Needed: 200,000 a year, two in each floor robot. The piece closes the gearbox in a swinging wheel arm and forms the arm's outer pivot. It must fit left and right arms, which mirror each other about the x axis. Datum: pivot axis at the arm's inboard face; x to the axle, z outboard; mm.

- Case rim at z 14: radius 14.2 at x 0 and 18.6 at x 50, joined by tangents; wall 1.7.
- 2.2 screws at (−10.6, 0), (22.5, ±13.6), (70.4, 0). The case's bosses for the first three are 4.8 across and end at z 14; the two at x 22.5 meet the case's wall in 0.8 fillets.
- Steel pins, 2 across, end at z 16.8, at x 15 and 30.
- First gear, x 15, ends at z 10. Second gear, x 30, ends at z 15.8, with a recess 4.4 wide down to z 14.3; it loads its pin's outer end with 33 N at stall.
- Axle, x 50: 6 across to z 15.3, tapering by z 15.8 to a tail 4 across, to z 18; gear radius 15.8, face at z 15.2, to be kept from moving outward.
- Pivot bore 8.3, z 19.5–21.5, load up to 17 N.

It holds shafts in line and turns in a bearing, so it is moulded in PA6-GF30. Everything is symmetrical about the x axis, and one mould serves both hands.

The outer face is at z 18 and the wall 2 mm, so the inside is at z 16. There the second pin would sit only 0.8 mm deep. Its boss, 3.8 mm across, therefore reaches into the gear's recess to z 14.5 and holds 2.3 mm of pin: 33 / (2 × 2.3) = 7.2 MPa. The first pin's boss runs down to z 10.2, just over its gear.

A 0.6 mm collar keeps the axle's gear in with 0.2 mm of play, and the axle's tail runs in a 4.15 mm hole.

The trunnion is 8 mm across and cored out, with a shoulder 0.3 mm from the bearing wall. A 1 mm lap inside the case keeps hair out; it is left off round the axle's gear, which needs the room. The lap's cut-outs at the screws are 6.6 mm across. At 5.4 mm they would clear the case's bosses, but at (22.5, ±13.6) the lap's corners would cut 0.09 mm into the bosses' fillets; 6 mm would clear these by only 0.08 mm, and 6.6 mm leaves the 0.15 mm that the lap has along the case's wall.

The part in build123d (millimetres):

```python
"""Gear cover."""

import math
from build123d import *

WALL, DRAFT, RIB_DRAFT = 2, 1, 0.6
SMALL_CLEAR = 2.4
SMALL_BOSS = 5
ARM_L = 50
GEAR_PINS, GEAR_PIN_Z = (15, 30), 0.8  # x of the pins; thickness left between their holes and the outer face
PIN_BOSS = 3.8
PIN_BOSS_Z = 14.5
CASE_X, CASE_JOINT, CASE_W, CASE_WALL = 117.5, 14, 18, 1.7  # inboard face, from the robot's centre line as in WHEEL_ROOM; joint and outer face, from the inboard face; the case's wall
CASE_R = (14.2, 18.6)
CASE_SCREWS = [(-10.6, 0), (22.5, 13.6), (22.5, -13.6), (70.4, 0)]
TRUNNION_D = 8
AXLE_D = 5.96
WHEEL_ROOM = [(98, -63), (137, -63), (137, 28), (121, 28), (121, 46), (98, 46)]


def polar(r, angle):
    return r * math.cos(math.radians(angle)), r * math.sin(math.radians(angle))


def lean(height, draft=DRAFT):
    return height * math.tan(math.radians(draft))


def outline(*corners):
    """A polygon; a third number rounds that corner."""
    with BuildSketch() as shape:
        Polygon(*[c[:2] for c in corners], align=None)
        for x, y, r in [c for c in corners if len(c) == 3]:
            fillet(shape.vertices().sort_by_distance((x, y, 0))[0], r)
    return shape.sketch


def oblong(x0, x1, y0, y1, r=0):
    with BuildSketch() as shape:
        with Locations(((x0 + x1) / 2, (y0 + y1) / 2)):
            RectangleRounded(x1 - x0, y1 - y0, r) if r else Rectangle(x1 - x0, y1 - y0)
    return shape.sketch


def centred(w, h, r=0):
    return oblong(-w / 2, w / 2, -h / 2, h / 2, r)


def lobes(r0, r1, length):
    """Two circles on the x axis and their tangents."""
    slant = 90 + math.degrees(math.asin((r1 - r0) / length))
    (x0, y0), (x1, y1) = polar(r0, slant), polar(r1, slant)
    with BuildSketch() as shape:
        with BuildLine():
            ThreePointArc((x0, y0), (-r0, 0), (x0, -y0))
            Line((x0, -y0), (length + x1, -y1))
            ThreePointArc((length + x1, -y1), (length + r1, 0), (length + x1, y1))
            Line((length + x1, y1), (x0, y0))
        make_face()
    return shape.sketch


def prism(sketch, z0, z1, draft=0, mode=Mode.ADD, on=Plane.XY, r=0):
    """The sketch at z0, extruded to z1 and narrowing by the draft on its way; r rounds its edges at z1."""
    solid = extrude(sketch, amount=abs(z1 - z0), dir=(0, 0, z1 - z0), mode=Mode.PRIVATE).solid()
    if draft:
        solid = solid.draft(solid.faces().filter_by(Plane.XY, reverse=True), Plane.XY, math.copysign(draft, z1 - z0))
    if r:
        solid = solid.fillet(r, solid.faces().sort_by(Axis.Z, reverse=z1 < z0)[-1].edges())
    add(on.location * Pos(0, 0, z0) * solid, mode=mode)


def post(d, z0, z1, draft=RIB_DRAFT, mode=Mode.ADD, on=Plane.XY):
    """A round boss from z0 to its free end z1, where it is d across."""
    high = abs(z1 - z0)
    solid = Solid.make_cone(d / 2 + lean(high, draft), d / 2, high) if draft else Solid.make_cylinder(d / 2, high)
    add(on.location * Pos(0, 0, z0) * Rot(0 if z1 > z0 else 180, 0, 0) * solid, mode=mode)


def bore(d, z0, z1, draft=0, on=Plane.XY):
    """A hole from its mouth z0 to its floor z1, where it is d across."""
    post(d, z0, z1, draft, Mode.SUBTRACT, on)


def seat(d, z0, z1, draft=0):
    """A hole with a lead-in at its mouth z0; with draft, it is d across 4 below the mouth."""
    way = math.copysign(1, z1 - z0)
    turned([(0, z0), (d / 2 + 0.3, z0), (d / 2 + lean(3.7, draft), z0 + 0.3 * way), (d / 2 + lean(4 - abs(z1 - z0), draft), z1), (0, z1)], mode=Mode.SUBTRACT)


def turned(profile, start=0, arc=360, mode=Mode.ADD):
    """A profile of (radius, z) revolved about z."""
    add(Rot(0, 0, start) * revolve(Plane.XZ * outline(*profile), Axis.Z, arc, mode=Mode.PRIVATE), mode=mode)


def case_outline(grow=0):
    return lobes(CASE_R[0] + grow, CASE_R[1] + grow, ARM_L)


inside = CASE_W - WALL
with BuildPart() as cover:
    prism(case_outline(), CASE_JOINT, CASE_W, DRAFT)
    prism(case_outline(-CASE_WALL - 0.15), CASE_JOINT, CASE_JOINT - 1)  # lap
    prism(case_outline(-CASE_WALL - 1.15), CASE_JOINT - 1, inside, mode=Mode.SUBTRACT)
    with Locations((ARM_L, 0)):
        bore(2 * (CASE_R[1] - CASE_WALL), CASE_JOINT, inside)
        prism(centred(2 * CASE_R[1] - 8, 2 * CASE_R[1]).moved(Pos(4, 0)), CASE_JOINT - 1, CASE_JOINT, mode=Mode.SUBTRACT)
    with Locations(*CASE_SCREWS):
        bore(SMALL_BOSS + 1.6, CASE_JOINT - 1, CASE_JOINT)  # the lap clears the case's bosses and their fillets
        post(SMALL_BOSS + 1, CASE_JOINT, CASE_W, 0)
        bore(4.6, CASE_W, CASE_W - 1)
        bore(SMALL_CLEAR, CASE_W, CASE_JOINT)
    for x, d, z in zip(GEAR_PINS, (4.6, PIN_BOSS), (10.2, PIN_BOSS_Z)):
        with Locations((x, 0)):
            post(d, inside, z)
    with Locations(*[(x, 0) for x in GEAR_PINS]):
        bore(2.05, 10, CASE_W - GEAR_PIN_Z)
    with Locations((ARM_L, 0)):
        post(10.2, inside, inside - 0.6, 0)  # thrust collar of the axle's gear
        bore(AXLE_D + 0.6, inside - 0.6, inside)
        seat(4.15, inside, CASE_W)
    post(TRUNNION_D + 3, CASE_W, WHEEL_ROOM[1][0] - CASE_X - 0.3, 0)
    post(TRUNNION_D, CASE_W, CASE_W + 3.8, 0)
    bore(TRUNNION_D - 3.6, CASE_W + 3.8, CASE_W)

result = cover.part
```
